A field robot has a flat plastic roof skin, 1,286 x 960 x 3 mm and about 4 kg, which needs a frame under it that one or two people can lift off for service. Measured from the middle of the skin's underside, the frame drops between two body walls whose inner faces are at x ±646; each wall carries two pegs 10 mm across at y ±325, 22 mm down, and has a hole for an M6 screw from outside at y 0, 212 mm down. Hinge bushes for the hoods, 18 mm across, also stand on the walls' inner faces at y ±415, 32 mm down. Two satellite antennas end 44 mm below the skin at x ±360, and a radio antenna 21 mm below it at x 130; all are at y 49 and must see the sky. It lives in sun, rain and wind, and 40 are made a year.

Metal over an antenna blocks it, so the frame is mostly openings: six windows of 540 x 250 mm, with all three antennas under the middle pair. The bars left between and around them are 50 to 75 mm wide and give the skin a broad land for adhesive.

I cut it from one 2 mm aluminium sheet and fold all four edges down. The folds stiffen the thin bars, and one blank avoids welding, which would warp them. The end rims are 22 mm deep and the side rims 34 mm. The side rims stop 100 mm short of each end, which keeps them clear of the hinge bushes.

Each side rim has two slots, 11 mm wide, that drop over the pegs. Their mouths flare to about 20 mm, so the roof finds its place from above. The pegs carry the weight but cannot hold it down in wind. For that, a 60 mm wide tongue on each side reaches down to the outside screw and has an 8.7 mm hole for a clinch nut.

The frame is 1,290 mm wide over its side rims, for 1 mm of clearance on each side. At 1,292 mm it would fill the space between the walls exactly, and paint or a small folding error would jam it. The screws pull the thin tongues out against the walls.

The model, in CadQuery:

```python
"""Roof frame."""

import cadquery as cq

CLINCH_HOLE = 8.7
ROOF_Z = 1215
HALF_PANEL = 643
SKIN = 2
SHUT_GAP = 3
ROOF_FRONT = -335
ROOF_REAR = 625
WALL_X = HALF_PANEL + SHUT_GAP
FRAME_X = WALL_X - 1  # the side rims' outer faces, 1 mm clear of the walls
ROOF_SKIN = 3
ROOF_PEG_YS = (-180, 470)
ROOF_PEG_Z = 1190
ROOF_SCREW, TONGUE_W = ((ROOF_REAR + ROOF_FRONT) / 2, 1000), 60  # y and height of the one screw a side, which is driven from outside the wall; the tongue's width


def folded(width, length, depth, t):
    """Sheet bent down along both sides, with an inside radius of t. Its top is at z = 0."""

    def block(w, h, top, radius):
        return (
            cq.Workplane("XY", origin=(0, 0, -depth))
            .box(w, length, h, centered=(True, True, False))
            .edges("|Y and >Z")
            .fillet(radius)
        )

    return block(width, depth, 0, 2 * t).cut(block(width - 2 * t, depth - t, -t, t))


CAP_HEADS = {3: (5.5, 2.5), 4: (7, 3), 5: (8.5, 4), 6: (10, 5), 8: (13, 6), 10: (16, 8), 12: (18, 10)}  # head, key
ROOF_L, ROOF_Y = ROOF_REAR - ROOF_FRONT, (ROOF_REAR + ROOF_FRONT) / 2


def make_roof_frame():
    """Its windows let the antennas see the sky through the plastic skin. Its side rims sit on four pegs, and a tongue of each holds it down"""
    peg, hole = (z - ROOF_Z + ROOF_SKIN for z in (ROOF_PEG_Z, ROOF_SCREW[1]))
    sides = folded(2 * FRAME_X, ROOF_L - 200, 20 - hole, SKIN)
    ends = folded(ROOF_L, 2 * FRAME_X - 10, 22, SKIN).rotate((0, 0, 0), (0, 0, 1), 90)
    frame = (
        cq.Workplane("XY")
        .rect(2 * (FRAME_X - 2 * SKIN), ROOF_L - 4 * SKIN)
        .extrude(-SKIN)
        .union(sides)
        .union(ends)
    )

    windows = (
        cq.Workplane("XY")
        .rarray(600, 300, 2, 3)
        .rect(540, 250)
        .extrude(-SKIN)
        .edges("|Z")
        .fillet(30)
    )
    frame = frame.cut(windows)

    beside_tongue = (
        cq.Workplane("YZ")
        .moveTo(TONGUE_W / 2, hole - 30)
        .lineTo(TONGUE_W / 2, -34 - 10)
        .tangentArcPoint((TONGUE_W / 2 + 10, -34), relative=False)
        .lineTo(ROOF_L / 2 - 50, -34)
        .lineTo(ROOF_L / 2 - 50, hole - 30)
        .close()
        .extrude(WALL_X, both=True)
    )
    frame = frame.cut(beside_tongue).cut(beside_tongue.mirror("XZ"))

    peg_slot = (
        cq.Workplane("YZ")
        .polyline([(-5.5, 0), (-5.5, -9), (-12, -20), (12, -20), (5.5, -9), (5.5, 0)])
        .close()
        .extrude(WALL_X, both=True)
        .edges("|X and >Z")
        .fillet(2)
    )
    for y in ROOF_PEG_YS:
        frame = frame.cut(peg_slot.translate((0, y - ROOF_Y, peg + CAP_HEADS[6][0] / 2)))

    screw_holes = cq.Workplane("YZ").center(0, hole).circle(CLINCH_HOLE / 2).extrude(WALL_X, both=True)
    return frame.cut(screw_holes)


result = make_roof_frame()
```
